- Rotating tool plate under a gantry robot's wrist.
- Above it lies a ring gear, 38 mm deep over its boss, and above that a bearing ring with twelve M10 threads on a 184 mm circle. One set of screws must clamp all three.
- A fixed guard round the gear, 364 mm outside diameter, ends 4 mm above the plate. The plate should close the gear from below.
- Tool side: ISO 9409-1-200-6-M16, with a 125 mm pilot and one 12 mm dowel.
- Loads: 4.5 kN hanging, 700 N m of turning torque, and 1.25 kN m of tilting in an end-stop blow.
- Cables pass through the centre.
- 12 a year, in dust and coolant mist.

Two screw circles nearly coincide here: M10 on 184 mm and M16 on 200 mm. Starting the M16 pattern 15 degrees round puts each thread midway between two M10 heads and leaves about 9 mm of steel between them. The M10 heads sink 11 mm into the tool face, so the tool lies flat.

Tilting loads the worst M16 with 4 x 1.25 kN m / (6 x 0.2 m) = 4.2 kN, plus 0.75 kN of weight. A thickness of 25 mm gives those threads one and a half diameters.

The disc is 390 mm across and so covers the 364 mm guard, which keeps dirt and fingers from the teeth. The 125 mm bore is both the tool's pilot and the way for the cables.

S355, laser cut, then drilled, milled for pilot and screw heads, tapped, and reamed for the dowel together with the tool's flange. It is blackened, as paint would spoil the faces.

The model, in CadQuery:

```python
"""Turntable. Its tool face is on top."""

import math
import cadquery as cq


def ring(d, count, start=0):
    """The holes of a bolt circle."""
    turns = [math.radians(start + 360 * k / count) for k in range(count)]
    return [(d / 2 * math.cos(a), d / 2 * math.sin(a)) for a in turns]


CLEAR = {3: 3.2, 4: 4.5, 5: 5.5, 6: 6.6, 8: 9, 10: 11, 12: 13.5, 14: 16, 16: 17.5, 20: 22}
BEARING = dict(inner=ring(184, 12), sink=11)
TURNTABLE = (390, 25)
TOOL_PILOT, TOOL_SCREWS, TOOL_DOWEL = 125, ring(200, 6, 15), ring(200, 1, 45)  # ISO 9409-1-200-6-M16
TOOL_PIN_PRESS = 11.97


table = (
    cq.Workplane("XY")
    .circle(TURNTABLE[0] / 2)
    .extrude(TURNTABLE[1])
    .faces(">Z")
    .workplane(origin=(0, 0, 0))
    .tag("tool_face")
    .hole(TOOL_PILOT)
    .workplaneFromTagged("tool_face")
    .pushPoints(BEARING["inner"])
    .cboreHole(CLEAR[10], 18, BEARING["sink"])
    .workplaneFromTagged("tool_face")
    .pushPoints(TOOL_SCREWS)
    .hole(16)
    .workplaneFromTagged("tool_face")
    .pushPoints(TOOL_DOWEL)
    .hole(TOOL_PIN_PRESS)
)

result = table
```
